Behind the electronics of a racing quadcopter, three loose things must be held clear of the propellers. Datum: the deck's surface, midway between the four rotors; x left, y aft, z up, in mm.

- Deck: 4 thick, 24 wide about x 0, ends at y 45, with 2.4 holes at (-8.75, 33.5) and (-8.75, 39.5), open from below, for tapping screws 2.2 x 9.5. A circuit board ends at y 30.
- Two battery leads, 4.3 thick and 7.2 apart about x 2.4, pass y 34.5 with their centres at z 9.35. A 2.5 wide cable tie holds them down.
- Their plug lies below z 12, centred on x 2.4: 15 wide from y 41.5 back, 16 wide from y 48.
- Antenna stem, 5.2 thick: level at x 0, z 23.2, near y 44.4. It is tied there and must not swivel.
- The antenna's nut, 9.2 across at z 19, unscrews aft to y 38, on an axis falling 9 degrees.
- Receiver aerial: a tube 3 thick and 40 long, pointing aft, away from the leads, below z 19.
- Crashes daily; 1,500 a year.

The three holds point three ways, and a mould would need slides for them. At 1,500 a year I print the part in PA12 powder, which is tough and needs no tool.

- **Leads:** a saddle 7.2 mm high carries both. A tunnel under it, 2.9 mm wide and 1.4 mm high, takes the tie.
- **Antenna:** a post stands beside the plug, leans over it above 12.5 mm and ends in a finger under the stem. The finger is hollowed to the stem's own curve, so the tied stem can't swing. The post's front slopes 9 degrees, square to the nut's axis, and stays just behind the unscrewed nut.
- **Aerial:** a 6 mm boss holds the tube, turned 28 degrees to the right, away from the leads, and dipping 16 degrees, so it stays below the propellers. A 1.4 mm bore leads the wire in. A socket of the tube's own 3 mm would leave no play, and printed holes tend to come out tight. So it is 3.2 mm wide, and the tube is glued in.

Two pilots, 1.8 mm wide and 6.2 mm deep, take tapping screws through the deck; the screws reach 5.5 mm. At 7 mm the front one would stop 0.2 mm below the top of the 7.2 mm foot, a skin too thin to print. At 6.2 mm it leaves 1 mm.

CAD program (FreeCAD, mm):

```python
"""Tail mount."""

import math
import FreeCAD as App
import Part
from FreeCAD import Vector

PLATE_T = 4
BUMPER_FLOOR = 3.5  # the deck's underside, above the aircraft's lowest point
DECK = BUMPER_FLOOR + PLATE_T  # the deck's surface, measured from the same point
TONGUE_W = 24
ROOF_H, ROOF_SLOPE = 28.5, 9  # the aircraft's roof: its height over the deck at y = 0 and its fall toward the tail
TAPE_T = 1
VTX, VTX_Y, VTX_CAN = (21, 30, 1), 8, 2.8  # video transmitter under the roof, with the antenna's jack at its rear end: board, its middle, height of its can
TIE_W = 2.5
TIE_T = 1
SMA_NUT = (3.5, 11.5)
SMA_DROP = TAPE_T + VTX_CAN + VTX[2] / 2
STEM_D = 5.2
DOME_LEAN = 11
STEM_LEAD = 0.5  # straight out of the nut
STEM_BENDS = [(5, 45, 2.2), (5, 0, 1.8), (6.5, 90 - DOME_LEAN, 1.6)]  # radius, climb after the bend, straight after it
XT60_PITCH = 7.2
XT60_AT = (2.4, 49.6, DECK + 4.4)
BATTERY_WIRE = 4.3
MOUNT_X, MOUNT_Y = (-12, -5.5), (31, 42)  # its foot
MOUNT_SCREW_Y = (33.5, 39.5)
MOUNT_PILOT = 1.8
MOUNT_PILOT_H = 6.2  # the screws reach 5.5; 1 mm of the foot is left over the front one
SADDLE_W, SADDLE_H, SADDLE_END = XT60_PITCH + BATTERY_WIRE, 7.2, 37.5  # under the two battery leads
LEAD_TIE_Y, TIE_ROOM = 34.5, 0.4
POST_Y, POST_KNEE = 39, 12.5  # its front at the top, where the antenna's nut backs off its thread; where it leans over the plug
FINGER, FINGER_END = [(-7, 17.6, 0.8), (-3.4, 17.6, 0.8), (-1, 20.5, 0.5), (-1, 21.6, 0), (-4.2, 21.6, 0.8)], 46  # x, z, radius; the stem is tied into its hollow
AERIAL_AT, AERIAL_SWING, AERIAL_DIP = (-7.5, 38.5, 11), 28, 16  # aft, away from frame and power leads and under the propellers
AERIAL_TUBE, AERIAL_BOSS, AERIAL_BORE = (3, 40), (6, 8), 1.4  # across, long
AERIAL_PLAY = 0.2  # across the tube in its socket, for the glue and a tight print
X, Y, Z = Vector(1, 0, 0), Vector(0, 1, 0), Vector(0, 0, 1)


def rounded(corners):
    """A face from corners (point, radius)."""
    points, runs = [p for p, _ in corners], []
    for k, (p, r) in enumerate(corners):
        if not r:
            runs.append((p,))
            continue
        a, b = (points[k - 1] - p).normalize(), (points[(k + 1) % len(points)] - p).normalize()
        half = a.getAngle(b) / 2
        runs.append((p + a * (r / math.tan(half)), p + (a + b).normalize() * (r / math.sin(half) - r), p + b * (r / math.tan(half))))
    edges = []
    for k, run in enumerate(runs):
        edges.append(Part.LineSegment(runs[k - 1][-1], run[0]).toShape())
        if len(run) > 1:
            edges.append(Part.Arc(*run).toShape())
    return Part.Face(Part.Wire(edges))


MOUNT_HOLES = [(sum(MOUNT_X) / 2, y) for y in MOUNT_SCREW_Y]
AERIAL = App.Placement(Vector(*AERIAL_AT), App.Rotation(Z, AERIAL_SWING) * App.Rotation(X, -90 - AERIAL_DIP))  # z runs along the tube
VTX_TAIL = VTX_Y + VTX[1] / 2
STEM_START = Vector(0, VTX_TAIL + SMA_NUT[1] + STEM_LEAD, -SMA_DROP)


def stem_path():
    """The coaxial stem from just behind its nut, as edges, in the sloping roof's own axes; ROOF puts them in place."""
    point, heading, edges, slope = STEM_START, Y, [], -ROOF_SLOPE
    for radius, climb, run in STEM_BENDS:
        angle, slope = climb - slope, climb
        middle, end = [
            point + App.Rotation(X, a / 2).multVec(heading) * (2 * radius * math.sin(math.radians(abs(a) / 2)))
            for a in (angle / 2, angle)
        ]
        edges.append(Part.Arc(point, middle, end).toShape())
        heading = App.Rotation(X, angle).multVec(heading)
        point = end + heading * run
        edges.append(Part.LineSegment(end, point).toShape())
    return edges


STEM = stem_path()


def stem_body(d):
    """A round section along the sleeved part of the stem."""
    bend = STEM[-2]
    first, last = bend.ParameterRange
    path = Part.Wire([*STEM[:-2], bend.Curve.toShape(first, (first + last) / 2)])
    section = Part.Wire([Part.makeCircle(d / 2, STEM_START, Y)])
    return path.makePipeShell([section], True, False)


ROOF = App.Placement(Vector(0, 0, DECK + ROOF_H), App.Rotation(X, -ROOF_SLOPE))
TAIL = App.Placement(Vector(0, 0, DECK), App.Rotation())

(left, right), (front, back), top = MOUNT_X, MOUNT_Y, FINGER[-1][1]
side = XT60_AT[0] + SADDLE_W / 2

# post
outline = [(left, 0, 0), (right, 0, 0), (right, POST_KNEE, 3), (*FINGER[1][:2], 0), *FINGER[2:], (left, POST_KNEE + 4, 5)]
post = rounded([(Vector(x, back, z), r) for x, z, r in outline]).extrude(Vector(0, front - back, 0))

# its front is square to the axis of the antenna's nut
profile = [(POST_Y - top * math.tan(math.radians(ROOF_SLOPE)), 0), (back, 0), (back, top), (POST_Y, top)]
points = [Vector(-TONGUE_W, y, z) for y, z in profile]
wedge = Part.Face(Part.makePolygon(points + points[:1])).extrude(Vector(2 * TONGUE_W, 0, 0))
mount = post.common(wedge)

finger = rounded([(Vector(x, FINGER_END, z), r) for x, z, r in FINGER]).extrude(Vector(0, back - FINGER_END, 0))
mount = mount.fuse(finger).removeSplitter()
mount = mount.cut(stem_body(STEM_D).transformed((TAIL.inverse() * ROOF).toMatrix()))

# foot and saddle
outline = [(front, 0, 0), (SADDLE_END, 0, 0), (SADDLE_END, SADDLE_H, 1.5), (front, SADDLE_H, 0.5)]
foot = rounded([(Vector(left, y, z), r) for y, z, r in outline]).extrude(Vector(side - left, 0, 0))
mount = mount.fuse(foot).removeSplitter()

# the tie goes down beside the saddle and through under it
tie_room = TIE_W + TIE_ROOM
for width, height in ((side - SADDLE_W - right, SADDLE_H), (side - right, TIE_T + TIE_ROOM)):
    mount = mount.cut(Part.makeBox(width, tie_room, height, Vector(right, LEAD_TIE_Y - tie_room / 2, 0)))

boss = Part.makeCylinder(AERIAL_BOSS[0] / 2, AERIAL_BOSS[1] + 1, Vector(0, 0, -1))
bore = Part.makeCylinder(AERIAL_BORE / 2, AERIAL_BOSS[1], Vector(0, 0, -1 - AERIAL_BOSS[1] / 2))
socket = Part.makeCylinder((AERIAL_TUBE[0] + AERIAL_PLAY) / 2, AERIAL_TUBE[1])
mount = mount.fuse(boss.transformed(AERIAL.toMatrix())).removeSplitter()
mount = mount.cut(bore.transformed(AERIAL.toMatrix()))
mount = mount.cut(socket.transformed(AERIAL.toMatrix()))

for x, y in MOUNT_HOLES:
    mount = mount.cut(Part.makeCylinder(MOUNT_PILOT / 2, MOUNT_PILOT_H, Vector(x, y, 0)))

result = mount
Part.show(result)
```
